- Dark trim panel in the middle of a small quadcopter's painted top shell. It must stay on through crashes, with no fastener in sight.
- Datum: centre of the shell, heights from the floor, mm.
- Seat in the shell: floor z 23.15, rim z 23.8; an eight-sided recess 17.2 across flats along x and y and 19.3 across its cut corners, crossed along x by a slot 20.2 x 5.2 with narrowed ends. At the slot's ends the shell reaches only z 23.5.
- In the middle of the seat a round pad, 2.2 across, rises to z 23.8.
- Two through holes, 1.6 across, at x ±5.5; the shell's inner face is at z 22.1, with 1 mm free below it.
- The propeller hubs end at z 29; the panel must not be the highest point.
- 200,000 a year. Carries no load but handling.

With nothing allowed to show on top, I hold the panel from inside the shell. Two 1.4 mm studs pass through the holes and are heat-staked into heads 2.6 mm across and 0.5 mm high, within the free millimetre.

The panel is ABS, injection moulded. It is gated low on the end of the cross bar, where the shell's seat hides the scar. The shell covers only the lowest 0.35 mm of that end, so the gate is at most 0.3 mm high, and it is trimmed flush to keep the 0.1 mm gap.

The outline is 17 mm across, which leaves 0.1 mm all round in the recess. A round pocket underneath clears the pad, so the panel sits flat. The plate is 1.05 mm thick and its top stands 0.4 mm above the rim. The bar rises to z 24.9 and narrows from 20 to 16.4 mm in length. A shallow groove and two raised beads finish the surface.

CAD program (CadQuery, mm):

```python
"""Top panel. As it leaves the mould, the two studs are plain and longer."""

import math
import cadquery as cq

PLAY = 0.1  # on each side of a moulded fit
CEILING_Z = 22.1
PLINTH_Z = 23.8
PANEL, PANEL_TOP, PANEL_Z, PANEL_TOP_Z = 8.5, 8, 23.15, 24.2
PANEL_CORNER = 1.12  # distance of a cut corner, as a share of the distance of a side
GROOVE, GROOVE_W, GROOVE_DEPTH = 6.3, 0.4, 0.15
BAR_L, BAR_TOP_L, BAR_W, BAR_Z, BAR_TAPER = 20, 16.4, 5, 24.9, 0.9
BEAD_L, BEAD_W, BEAD_Y = 10.4, 0.8, 3.5
STAKE_X, STAKE_D, STAKE_HEAD_D, STAKE_HEAD_H = 5.5, 1.4, 2.6, 0.5
GATE_PAD_D = 2.2  # under the panel's bar


def level(z):
    return cq.Workplane("XY", origin=(0, 0, z))


def octagon(x, y, diagonal):
    """Corners of a rectangle whose own corners are cut at that distance from its centre."""
    a, b = diagonal * math.sqrt(2) - x, diagonal * math.sqrt(2) - y
    return [(x, a), (b, y), (-b, y), (-x, a), (-x, -a), (-b, -y), (b, -y), (x, -a)]


def badge(half):
    return octagon(half, half, half * PANEL_CORNER)


def bar_outline(length, width):
    """The panel's cross bar narrows toward its ends."""
    x, y = length / 2, width / 2
    return both_sides([(x - 1.5 * BAR_TAPER, -y), (x, BAR_TAPER - y), (x, y - BAR_TAPER), (x - 1.5 * BAR_TAPER, y)])


def both_sides(points):
    """A profile from its right half."""
    return [*points, *((-u, v) for u, v in reversed(points))]


def loft(*sections):
    """A ruled solid through outlines, each given with its height."""
    wires = [cq.Wire.makePolygon([cq.Vector(x, y, z) for x, y in points], close=True) for points, z in sections]
    return cq.Workplane(obj=cq.Solid.makeLoft(wires, True))


staked = True

panel = loft((badge(PANEL), PANEL_Z), (badge(PANEL), PLINTH_Z), (badge(PANEL_TOP), PANEL_TOP_Z))
groove = (
    level(PANEL_TOP_Z)
    .polyline(badge(GROOVE)).close()
    .polyline(badge(GROOVE - GROOVE_W)).close()
    .extrude(-GROOVE_DEPTH)
)
bar = loft(
    (bar_outline(BAR_L, BAR_W), PANEL_Z),
    (bar_outline(BAR_L, BAR_W), PLINTH_Z + 0.15),
    (bar_outline(BAR_TOP_L, BAR_W - 0.5), BAR_Z),
)
beads = level(PANEL_TOP_Z).pushPoints([(0, -BEAD_Y), (0, BEAD_Y)]).slot2D(BEAD_L, BEAD_W).extrude(0.2)
# takes the shell's gate pad
gate_pad = level(PANEL_Z).circle(GATE_PAD_D / 2 + PLAY).extrude(PLINTH_Z + 0.05 - PANEL_Z)
panel = panel.cut(groove).union(bar).union(beads).cut(gate_pad)

big, small = STAKE_HEAD_D / 2, STAKE_HEAD_D / 2 - STAKE_HEAD_H
spare = 0 if staked else STAKE_HEAD_H / 3 * (big ** 2 + big * small + small ** 2) / (STAKE_D / 2) ** 2
for x in (STAKE_X, -STAKE_X):
    stake = level(CEILING_Z - spare).center(x, 0).circle(STAKE_D / 2).extrude(PANEL_Z - CEILING_Z + spare)
    panel = panel.union(stake)
    if staked:
        head = cq.Solid.makeCone(small, big, STAKE_HEAD_H, cq.Vector(x, 0, CEILING_Z - STAKE_HEAD_H))
        panel = panel.union(cq.Workplane(obj=head))

result = panel
```
